A battery pack 130 wide, 260 long and 90 high sits in an opening of the robot's chassis, from z = 30 to 120 above the floor. Design the cover over it, which also carries the electronics. Measure x and y from the pack's centre, y rearward.

The chassis' top face is at z = 73 and its opening is 141 wide. From below, M5 screws come up through it at (±80, ±70) and (±80, ±110). The first four also hold the pack's steel tray, so the pack's 4 kg and the tray's 1 kg hang on them; allow 5 g for sills, or 250 N. A 6 mm foam pad on top of the pack should be squeezed by 2.

On top go a computer, with M3x5 screws through its 2 mm flange at (±55, −94) and (±55, −30), and a circuit board with M3 holes at (±50, 45) and (±50, 115), which must stand at least 6 mm clear. The pack's lead leaves at the rear. Stay within x = ±100. 3,000 a year.

A hat section does the whole job: a flat top for the electronics, two walls, and two feet on the chassis. It is 1.5 mm galvanised steel, laser-cut, with four bends and no welding.

The walls' inner faces are 134.5 mm apart, so the pack has 2.25 on each side. The top's underside lies at z = 124, 4 mm over the pack, which squeezes the pad by the 2 mm asked for. The hat is 250 long and open at both ends, so the lead needs no hole.

Nobody can reach the feet once the robot is built, so all eight screws from below meet M5 clinch nuts there. Four hold the lid alone, and it stays in place when the tray is taken down. At 250 N each tray screw carries only 63. The computer gets M3 clinch nuts, and the board gets 4.2 mm holes for pressed-in standoffs. The computer's screws must stay 5 long: they end 2.5 above the pack, and an M3x8 would run 0.5 into it.

The part in build123d (millimetres):

```python
"""Battery lid."""

from build123d import *

BRACKET_T = 1.5
CHASSIS_TOP = 73
UPRIGHT = 20
UPRIGHT_Y = 176
BACK_Y = UPRIGHT_Y + UPRIGHT / 2
BATTERY = (130, 260, 90)
BATTERY_Z = 30
TRAY_X, TRAY_FLANGE_X = 67, 89
TRAY_SCREWS, LID_SCREWS = ([(x, y) for x in (-80, 80) for y in (-reach, reach)] for reach in (70, 110))
LID_TOP = BATTERY_Z + BATTERY[2] + 4 + BRACKET_T
COMPUTER_Y = -62
COMPUTER_SCREWS = [(x, COMPUTER_Y + y) for x in (-55, 55) for y in (-32, 32)]
STANDOFF_D = 4.2
STANDOFF_L = 8
POWER_BOARD_Z = 201
MOTION_BOARD, MOTION_BOARD_Y = (110, 80), 80
DOOR_BOARD_Z = (656, 742)
BOARD_HOLE_INSET = 5
CLINCH = {3: (6.3, 4.2), 4: (7.9, 5.4), 5: (8.7, 6.4)}  # body, shank
X, Y, Z = Vector(1, 0, 0), Vector(0, 1, 0), Vector(0, 0, 1)
CUT = Mode.SUBTRACT


def facing(at, way):
    """A place whose z points the given way."""
    way = Vector(way).normalized()
    return Location(Plane(Vector(at), x_dir=X if abs(way.X) < 1e-6 else Z.cross(way), z_dir=way))


def square(pitch_x, pitch_y=None):
    return [(x * pitch_x / 2, y * (pitch_y or pitch_x) / 2) for x in (-1, 1) for y in (-1, 1)]


def board_holes(size):
    return square(size[0] - 2 * BOARD_HOLE_INSET, size[1] - 2 * BOARD_HOLE_INSET)


def drill(points, way, d, reach=4):
    """Holes that run the given reach to both sides of each point."""
    with Locations([facing(p, way) for p in points]):
        Cylinder(d / 2, 2 * reach, mode=CUT)


def pierce(points, z, d):
    """Holes through a level plate."""
    drill([(x, y, z) for x, y, *_ in points], Z, d)


def outline(corners):
    """A face through corners (u, v) or (u, v, radius)."""
    face = Face(Wire.make_polygon([c[:2] for c in corners]))
    for u, v, radius in (c for c in corners if len(c) == 3):
        face = face.fillet_2d(radius, [face.vertices().sort_by_distance((u, v, 0))[0]])
    return face if face.normal_at().Z > 0 else -face


def prism(face, plane, start, end):
    return Solid.extrude(plane.offset(start) * face, plane.z_dir * (end - start))


def strip(path, t, radius=None):
    """The section of sheet or bar bent along a centre line, with an inside radius of one thickness unless given."""
    radius, points = radius or t, [Vector(p) for p in path]
    normals = [Z.cross(b - a).normalized() for a, b in zip(points, points[1:])]
    flanks = {1: [], -1: []}
    for p, before, after in zip(points, normals[:1] + normals, normals + normals[-1:]):
        mitre, turn = (before + after) / (1 + before.dot(after)), before.cross(after).Z
        for side, flank in flanks.items():
            corner = tuple(p + mitre * (side * t / 2))[:2]
            flank.append(corner if abs(turn) < 1e-6 else (*corner, radius if turn * side > 0 else radius + t))
    return outline(flanks[1] + flanks[-1][::-1])


def symmetric(path):
    return [(-u, *rest) for u, *rest in path[::-1]] + list(path)


def spots(place, points):
    return [(place * Pos(Vector(p))).position for p in points]


def back_board_place(z):
    """Where a board stands upright elsewhere in the robot: z to the rear, y up. No hole of the lid depends on it."""
    return Location(Plane((0, BACK_Y + STANDOFF_L, z), x_dir=-X, z_dir=Y))


BOARD_PLACES = {
    "Power board": [back_board_place(POWER_BOARD_Z)],
    "Door board": [back_board_place(z) * Rot(0, 0, turn) for z, turn in zip(DOOR_BOARD_Z, (0, 180))],
    "Motion board": [Pos(0, MOTION_BOARD_Y, LID_TOP - BRACKET_T + STANDOFF_L)],
}
LID_STANDOFFS = spots(BOARD_PLACES["Motion board"][0], board_holes(MOTION_BOARD))

t = BRACKET_T
foot_z = CHASSIS_TOP + t / 2
with BuildPart() as lid:
    add(prism(strip(symmetric([(TRAY_X + 1, LID_TOP - t / 2), (TRAY_X + 1, foot_z), (TRAY_FLANGE_X, foot_z)]), t), Plane.XZ, -125, 125))
    pierce(TRAY_SCREWS + LID_SCREWS, foot_z, CLINCH[5][1])
    pierce(COMPUTER_SCREWS, LID_TOP, CLINCH[3][1])
    pierce(LID_STANDOFFS, LID_TOP, STANDOFF_D)

result = lid.part
```
